Three 120 mm fans cool a rover's computer crate from its front, and this panel, needed once a year, carries them and guards their blades. From the crate's centre line and the joint with the panels below, the side walls' inner faces are at ±216 mm with M4 holes 56 and 204 mm up and 15 mm behind the front plane, the top sheet's underside is at 215.5 mm, and a bar behind the joint has M4 threads 9 mm up at x = −190, −80, −60 and 190 mm. The fans centre 136 mm up at x = −130, 0 and 130 mm with screws on 105 mm squares and weigh 0.14 kg each, and a 33 mm ribbon with a 7 mm lead beside it enters near x = 150 mm, 30 mm up.

The panel has to be open for air and closed to fingers and stones. I laser-cut the guards into the sheet itself: 190 holes of 6 mm in front of each fan, 8 mm apart in staggered rows. About 150 of them lie over the ring that the blades sweep, and open nearly half of its 8,870 mm². Bought guards would be three more parts and would let larger stones through. The corners of each pattern stay solid for the fan's screws.

Aluminium 5052-H32, 2 mm thick, folds without cracking. A lip 25 mm deep at each end takes the side screws. The lips stand upright and don't stiffen the 431.5 mm width, which is plain sheet. That is still ample for 0.42 kg of fans: with the panel's own 0.45 kg, a 3 g bump bends it to under 15 MPa, and the sheet bears 160.

A 60 × 12 mm slot passes the ribbon and the lead together. Its bare edge would chafe them, and beside them it would let in stones of nearly 12 mm. So I line it with a slit rubber grommet, for a 60 × 12 mm slot in 2 mm sheet, that closes round both. The panel is 213.7 mm high and stops 0.3 mm below the top sheet. Its width needs play too: the side walls are 432 mm apart, and a panel of the full 432 mm would not go in without force. It is folded to 431.5 mm, give or take 0.3 mm, which leaves 0.2 to 0.8 mm. Eight small spare holes allow later fittings. It is anodised.

The model, in FreeCAD:

```python
"""Fan wall. The joint with the panels below is at z = 116, and the front plane at y = -182; y runs into the crate."""

import FreeCAD as App
import Part
from FreeCAD import Vector

X, Y, Z = Vector(1, 0, 0), Vector(0, 1, 0), Vector(0, 0, 1)
CLEARANCE = {2.5: 2.9, 3: 3.4, 4: 4.5, 5: 5.5, 6: 6.6, 8: 9, 10: 11}  # ISO 273, medium


def facing(way, *points):
    """Places on a face that looks that way."""
    return [(Vector(*point), way) for point in points]


def both(*values):
    return [sign * value for value in values for sign in (-1, 1)]


def row(count, step, middle=0):
    return [middle + step * (k - (count - 1) / 2) for k in range(count)]


RACK_PLATE_T = 3
MAT_T = 8
CRATE_W = 432
CRATE_FROM = -182
CRATE_H = 322
CRATE_SIDE_T = 2
CRATE_SHEET_T = 1.5
CRATE_FOOT = RACK_PLATE_T + MAT_T
CRATE_TOP = CRATE_FOOT + CRATE_H
CRATE_FACE = CRATE_W / 2 + CRATE_SIDE_T
FAN_WALL_T = 2
FAN_WALL_LIP = 24
FAN_Z = 252
FAN_X = row(3, 130)
GRILLE_HOLE, GRILLE_PITCH, GRILLE_CORNER = 6, 8, 42
WALL_SEAM = 116
WALL_GAP = 3
WALL_PLAY = 0.5  # between the side walls, for the folding tolerance
LOWER_SEAM = -70
WALL_HOLE, WALL_HOLES = 3.4, [(x, z) for x in both(205) for z in row(4, 52, 225)]  # spare fixing holes in the fan wall
# Screws are (d, grip, spots); grip: what lies between head and thread
SEAM_SCREWS = (4, FAN_WALL_T, facing(-Y, *[(x, CRATE_FROM, WALL_SEAM + z) for x in both(190) + row(2, 20, LOWER_SEAM) for z in both(9)]))
FAN_WALL_SCREWS = (4, CRATE_SIDE_T + WALL_PLAY / 2 + FAN_WALL_T, [spot for way in both(1) for spot in facing(X * way, *[(way * CRATE_FACE, CRATE_FROM + 15, z) for z in (24, 86, 172, 320)])])
FAN_SCREWS = (4, FAN_WALL_T, facing(-Y, *[(x + dx, CRATE_FROM, FAN_Z + dz) for x in FAN_X for dx in both(52.5) for dz in both(52.5)]))
RIBBON_SLOT = (150, 146)  # lined with a slit rubber grommet


def drill(d, spots, depth):
    return [Part.makeCylinder(d / 2, depth, point, -way) for point, way in spots]


def clearance_holes(*sets):
    return [hole for d, grip, spots in sets for hole in drill(CLEARANCE[d], spots, grip)]


def block(half_width, front, back, low, high, radius):
    """A block with its two upright front edges rounded."""
    box = Part.makeBox(2 * half_width, back - front, high - low, Vector(-half_width, front, low))
    edges = [e for e in box.Edges if e.BoundBox.ZLength > 1 and e.CenterOfMass.y < front + 0.01]
    return box.makeFillet(radius, edges)


def wall_panel(low, high):
    x, back = (CRATE_W - WALL_PLAY) / 2, CRATE_FROM + FAN_WALL_T / 2 + FAN_WALL_LIP
    outside = block(x, CRATE_FROM, back, low, high, 2 * FAN_WALL_T)
    inside = block(x - FAN_WALL_T, CRATE_FROM + FAN_WALL_T, back, low, high, FAN_WALL_T)
    return outside.cut(inside)


def slot(x, z, length, width):
    r = width / 2
    left, right = x - length / 2 + r, x + length / 2 - r
    a, b = Vector(left, CRATE_FROM, z - r), Vector(right, CRATE_FROM, z - r)
    c, d = Vector(right, CRATE_FROM, z + r), Vector(left, CRATE_FROM, z + r)
    outline = Part.Wire([
        Part.LineSegment(a, b).toShape(),
        Part.Arc(b, Vector(right + r, CRATE_FROM, z), c).toShape(),
        Part.LineSegment(c, d).toShape(),
        Part.Arc(d, Vector(left - r, CRATE_FROM, z), a).toShape(),
    ])
    return Part.Face(outline).extrude(Y * FAN_WALL_T)


grille = [(u, v) for k, v in enumerate(row(15, 7)) for u in row(13 + k % 2, GRILLE_PITCH) if min(abs(u), abs(v)) < GRILLE_CORNER]
wall = wall_panel(WALL_SEAM + WALL_GAP / 2, CRATE_TOP - CRATE_SHEET_T - 0.3)
holes = clearance_holes(FAN_WALL_SCREWS, SEAM_SCREWS)
holes += drill(GRILLE_HOLE, facing(-Y, *[(x + u, CRATE_FROM, FAN_Z + v) for x in FAN_X for u, v in grille]), FAN_WALL_T)
holes.append(slot(RIBBON_SLOT[0], RIBBON_SLOT[1], 60, 12))
holes += drill(WALL_HOLE, facing(-Y, *[(x, CRATE_FROM, z) for x, z in WALL_HOLES]), FAN_WALL_T)
holes += clearance_holes(FAN_SCREWS)

result = wall.cut(holes)
Part.show(result)
```
